Under the nose of a spraying drone hang a radar, a camera and a lamp, all looking forward. They need a common mount.

Datum: the midpoint between two M5 frame bolts, on the flat face above the mount; x to the right as seen from the front, y to the rear, z up.

- Bolts at x = ±55, y = 0. Cable grommets for 20 mm holes come through the same face at x = ±30, y = 0.
- The backs of all three units lie at y = -25 and their screws at z = -62.
- M4 screws come from behind: radar at x = ±32, camera at -87 and -69, lamp at 66 and 82.
- Masses: 160, 55 and 40 g. Shocks of 3 g in any direction.
- The units' leads rise behind them to the grommets.
- Spray and washing. 1,500 a year.

A flat top face and a flat upright face, at right angles: that is one sheet with one bend. I cut it by laser from 3 mm 5052-H32, which bends without cracking at an inner radius of 3 mm, and anodise it. At 1,500 a year this needs no tool of its own.

The flange, 130 × 29 mm, takes both bolts and has 20 mm holes for the grommets. A strip 38 mm wide runs forward from it, turns down between the two cable holes and ends in a bar 184 × 20 mm with all six screw holes in one row. Keeping the strip narrow leaves both sides open for the leads.

A window splits the strip into two legs, each 14 mm wide. At 3 g the units push with 0.255 × 9.81 × 3 = 7.5 N, 46 mm below the top of the window. On the legs' 42 mm³ that is 8 MPa.

CAD program (FreeCAD, mm):

```python
"""Sensor bracket. A flange, two legs, and the bar for radar, camera and lamp.
The brief's datum lies at (0, -204, 532) here; the axes point the same way."""

import math
import FreeCAD as App
import Part
from FreeCAD import Vector

BOTH = (1, -1)
CLEAR = {3: 3.4, 4: 4.5, 5: 5.5, 6: 6.6}
ARM_Z = 575
FRAME = 222
RAIL_W = 36
RAIL_H = 80
RAIL_AT = FRAME - RAIL_W / 2
FRAME_FOOT = ARM_Z - RAIL_H / 2
NOSE_BOLT = 55
LEAD_HOLE = 30
LEAD_D = 20
SHEET = 3
SENSOR_Y = -229
SENSOR_Z = 470
CAMERA_X = -78
LAMP_X = 74


def block(w, l, z0, z1, at=(0, 0), r=3, on=App.Placement()):
    """A plate centred at a point of the plane, with corners r, from z0 to z1."""
    box = Part.makeBox(w, l, z1 - z0, Vector(at[0] - w / 2, at[1] - l / 2, z0))
    corners = [e for e in box.Edges if abs(e.CenterOfMass.z - (z0 + z1) / 2) < 1e-4]
    return box.makeFillet(r, corners).transformed(on.toMatrix())


def pegs(d, z0, z1, at=((0, 0),), on=App.Placement()):
    """Round bosses or holes of diameter d from z0 to z1."""
    return [Part.makeCylinder(d / 2, z1 - z0, Vector(x, y, z0)).transformed(on.toMatrix()) for x, y in at]


def bent_strip(points, t, width, r):
    """A strip of thickness t along a middle line in YZ, with a bend of inner radius r, centred on the plane."""
    (y0, _), (y1, z1), (_, z2) = points
    x = -width / 2
    cy, cz = y1 + r + t / 2, z1 - r - t / 2
    edges, ends = [], []
    for radius in (r + t, r):
        k = radius * math.sqrt(0.5)
        start = Vector(x, y0, cz + radius)
        bend_start = Vector(x, cy, cz + radius)
        bend_middle = Vector(x, cy - k, cz + k)
        bend_end = Vector(x, cy - radius, cz)
        end = Vector(x, cy - radius, z2)
        edges += [
            Part.LineSegment(start, bend_start).toShape(),
            Part.Arc(bend_start, bend_middle, bend_end).toShape(),
            Part.LineSegment(bend_end, end).toShape(),
        ]
        ends.append((start, end))
    edges += [Part.LineSegment(a, b).toShape() for a, b in zip(*ends)]
    profile = Part.Face(Part.Wire(Part.sortEdges(edges)[0]))
    return profile.extrude(Vector(width, 0, 0))


SENSOR_TOP = FRAME_FOOT - SHEET
SENSOR_SCREWS = [(x + s * half, SENSOR_Z) for x, half in ((0, 32), (CAMERA_X, 9), (LAMP_X, 8)) for s in BOTH]
SENSOR_LEGS, SENSOR_BAR, SENSOR_FLANGE, SENSOR_WINDOW = 19, (184, 20), (2 * NOSE_BOLT + 20, -190, 29), (10, 34, 29)
SENSOR_HOLES = ((CLEAR[5], NOSE_BOLT), (LEAD_D, LEAD_HOLE))
SENSOR_LINE = [(SENSOR_FLANGE[1], SENSOR_TOP - SHEET / 2), (SENSOR_Y + SHEET / 2, SENSOR_TOP - SHEET / 2), (SENSOR_Y + SHEET / 2, SENSOR_Z)]

front = App.Placement(Vector(0, SENSOR_Y + SHEET, 0), App.Rotation(Vector(1, 0, 0), 90))

strip = bent_strip(SENSOR_LINE, SHEET, 2 * SENSOR_LEGS, SHEET)
flange = block(SENSOR_FLANGE[0], SENSOR_FLANGE[2], SENSOR_TOP - SHEET, SENSOR_TOP, at=(0, SENSOR_FLANGE[1] - SENSOR_FLANGE[2] / 2), r=3)
bar = block(*SENSOR_BAR, 0, SHEET, at=(0, SENSOR_Z), r=3, on=front)
piece = strip.multiFuse([flange, bar]).removeSplitter()

cuts = [block(*SENSOR_WINDOW[:2], 0, SHEET, at=(0, SENSOR_Z + SENSOR_WINDOW[2]), r=3, on=front)]
cuts += pegs(CLEAR[4], 0, SHEET, SENSOR_SCREWS, on=front)
for d, x in SENSOR_HOLES:
    cuts += pegs(d, SENSOR_TOP - SHEET, SENSOR_TOP, [(s * x, -RAIL_AT) for s in BOTH])

result = piece.cut(cuts).removeSplitter()
Part.show(result)
```
